Two service openings in our grab need the same lid. One, in the roof, keeps rain off the oil filter. The other closes the oil tank and must hold 0.35 bar, with oil splashing against it when the grab lies over. That makes 60 a year.

Both openings are 140 mm across, in flat steel plate. Round each are six M8 holes, tapped right through the plate, at 88 mm from its centre, the first at 30°, evenly spaced. Bolt heads and the motor leave a circle of 210 mm free.

A fitter opens them in the yard with one spanner. The plates round the openings are large and awkward to machine, so please keep any machining out of them. The seal should stay with the lid or be cheap to replace.

A plain disc of 10 mm S355, 204 mm across, is laser cut with its six 9 mm holes.

The seal is a standard O-ring, 150 mm inside and 4 mm thick. Its groove is milled into the disc, which is easy to clamp, so the roof and the tank's deck stay plain. The groove is 5 mm wide and 3.1 mm deep, which squeezes the ring by 22% when steel meets steel. The ring lies against the outer wall of the groove, at 158 mm, where the pressure pushes it anyway.

At 0.35 bar the lift is about 690 N, or 115 N per bolt, so the thickness is there for flatness and rough handling; 6.9 mm remains under the groove.

Between the groove and the bolt holes there are 4.5 mm of land, so the holes lie outside the seal. On the tank they run through into the oil space, where the ring does not seal them, and oil or air can leak out along the threads. There the bolts must go in with a medium-strength thread lock that also seals, on clean, dry threads and fresh at each closing; a spanner still undoes them.

CAD program (FreeCAD, mm):

```python
"""Hatch cover."""

from math import cos, radians, sin
import FreeCAD as App
import Part
from FreeCAD import Vector

COVER_D = 204
COVER_T = 10
COVER_SCREW_R = 88
COVER_SCREWS = 6
COVER_RING = (150, 4)
COVER_GROOVE = (5, 3.1)
COVER_GROOVE_D = COVER_RING[0] + 2 * COVER_RING[1]


def polar(centre, radius, angle):
    return centre[0] + radius * cos(radians(angle)), centre[1] + radius * sin(radians(angle))


def annulus(bore, outside, height):
    return Part.makeCylinder(outside / 2, height).cut(Part.makeCylinder(bore / 2, height))


def cover_holes(centre):
    return [polar(centre, COVER_SCREW_R, (i + 0.5) * 360 / COVER_SCREWS) for i in range(COVER_SCREWS)]


cover = Part.makeCylinder(COVER_D / 2, COVER_T)
cover = cover.cut(annulus(COVER_GROOVE_D - 2 * COVER_GROOVE[0], COVER_GROOVE_D, COVER_GROOVE[1]))
for x, y in cover_holes((0, 0)):
    cover = cover.cut(Part.makeCylinder(9 / 2, COVER_T + 2, Vector(x, y, -1)))

result = cover
Part.show(result)
```
